- Three a year, all to one drawing if possible.
- Each carries one or two hydraulic valve blocks beside a steel corner post, in sea water.
- Post: two M12 bolts, 228.6 mm apart vertically; their line is the datum. The post's side wall stands 31.75 mm to the outside of it, and the post's face ends 44.45 mm to the inside.
- Valve blocks: up to 84 mm square and 3 kg each with valve, held by two M6 screws from behind, 66 mm apart vertically.
- Each block has two hose fittings on its back, 27 mm apart side by side, with 19 mm hexagons, 6 mm high. They need free space behind the panel.
- Blocks on one panel stand 200 mm apart.
- Count double weight for hoisting.

The fittings leave from the back of each block, so the panel must carry the blocks beside the post, not over it. I put their centres 124 mm inside the bolt line. The nearest edge of a window is then 50 mm clear of the post.

The panel is a flat plate, 224 × 440 mm. Its outer edge lies 20 mm beyond the bolts and clears the post's side wall by nearly 12 mm. It needs that much: the post is a rolled angle with a root radius of about 10 mm. An edge 28 mm beyond the bolts would clear the wall by nearly 4 mm, but ride up on the radius by about 2 mm, and the panel couldn't lie flat. Each window is a 58 × 30 mm slot, which clears two 19 mm hexagons at 27 mm by about 4 mm all round, with a 6.6 mm screw hole above and below.

Two blocks doubled weigh about 120 N. At 124 mm that makes 15 N m, or about 65 N between the two bolts, so strength decides nothing; 6.35 mm keeps the plate stiff when the fittings are turned. That takes a deep socket, as their hexagons lie within the plate's thickness, where no spanner reaches. Both windows are cut in every panel, so one drawing serves all three. It is laser-cut 5052 aluminium, painted all over. The paint parts the faces of plate and post, but the bolts still connect the two metals; where it is scratched, the frame's galvanising and zinc anodes protect the plate.

The part in CadQuery (millimetres):

```python
"""Valve panel. The origin is the middle of its back, which lies on the post; the bolt line is at x = 92, +x points to the outside, and y is vertical."""

import cadquery as cq

T6 = 6.35
CLEAR = {3: 3.4, 5: 5.5, 6: 6.6, 8: 9, 10: 11, 12: 13.5, 16: 17.5, 22: 24, 32: 34}
POST_PITCH = 228.6
PANEL, PANEL_BOLT_X, VALVE_X, VALVE_PITCH, PANEL_WINDOW = (224, 440), 92, -32, 200, (58, 30)  # the outer edge stays off the post's root radius
SUBPLATE_SCREWS = 66
BOTH = (-1, 1)

result = (
    cq.Workplane("XY")
    .rect(*PANEL)
    .extrude(T6)
    .edges("|Z")
    .fillet(10)
    .faces(">Z")
    .workplane(origin=(0, 0, 0))
    .pushPoints([(PANEL_BOLT_X, s * POST_PITCH / 2) for s in BOTH])
    .hole(CLEAR[12])
    .pushPoints([(VALVE_X, s * VALVE_PITCH / 2) for s in BOTH])
    .slot2D(*PANEL_WINDOW)
    .cutThruAll()
    .pushPoints([(VALVE_X, s * VALVE_PITCH / 2 + t * SUBPLATE_SCREWS / 2) for s in BOTH for t in BOTH])
    .hole(CLEAR[6])
)
```
